- **Job:** hold a 30 W servo motor in the side of a robot's forearm, and let it shift to tension a toothed belt.
- **Motor:** 25 mm square, with a centring boss 18 mm across and 2 mm high, and two M3 threads diagonally on a 28 mm circle. The pulley's hub, 22 mm across, begins 2.5 mm from the motor's face.
- **Forearm:** the motor hangs in a window 29 mm wide. M3 threads lie 21 mm to either side of the motor's axis, on a line square to the belt.
- **Room:** a hand hole begins 17 mm from the axis, measured along the belt.
- **Adjustment:** 1.5 mm either way along the belt.
- **Load:** 0.285 N m peak on a pulley of 9.55 mm pitch radius.
- **Number:** two per robot, 300 a year, inside a closed cover.

The pulley limits the thickness: its hub starts 2.5 mm from the motor's face, so a 2 mm plate leaves 0.5 mm of air and just matches the boss. At that thickness steel is stiff enough, since the belt's working pull is only 0.285 / 0.00955 = 30 N. The plate is laser-cut from DC01 in one pass, tumbled and zinc plated.

An 18.3 mm hole centres the motor, and two 3.4 mm holes take its screws. Ears reach out to 25 mm on both sides, past the window, and hold the adjusting slots. These are 3.4 mm wide and 6.4 mm long, which gives the M3 screws 1.5 mm either way along the belt.

The middle of the plate is 26 mm long in that direction. Shifted fully toward the hand hole it ends 13 + 1.5 = 14.5 mm from the nominal axis, 2.5 mm short of the hole.

The part in CadQuery (millimetres):

```python
"""Small motor plate."""

import cadquery as cq

CLEAR = {2.5: 2.9, 3: 3.4, 4: 4.5, 5: 5.5, 6: 6.6, 8: 9}
SMALL = dict(side=25, pilot=18, circle=28, screw=3, ears=21, ear_screw=3)  # 30 W
MOTOR_PLATE = 2
TENSION = 1.5


def motor_plate(side, pilot, circle, screw, ears, ear_screw):
    """Slots in the ears let the motor shift to tension its belt."""
    side, ear, slot = side / 2 + 0.5, ears + ear_screw + 1, CLEAR[ear_screw]
    return (
        cq.Workplane("XY")
        .polyline([(-side, -side), (side, -side), (ear, -7), (ear, 7), (side, side), (-side, side), (-ear, 7), (-ear, -7)])
        .close()
        .extrude(MOTOR_PLATE)
        .edges("|Z")
        .fillet(3)
        .faces(">Z")
        .workplane(origin=(0, 0, 0))
        .hole(pilot + 0.3)
        .polarArray(circle / 2, 45, 360, 2)
        .hole(CLEAR[screw])
        .pushPoints([(-ears, 0), (ears, 0)])
        .slot2D(slot + 2 * TENSION, slot, 90)
        .cutThruAll()
    )


result = motor_plate(**SMALL)
```
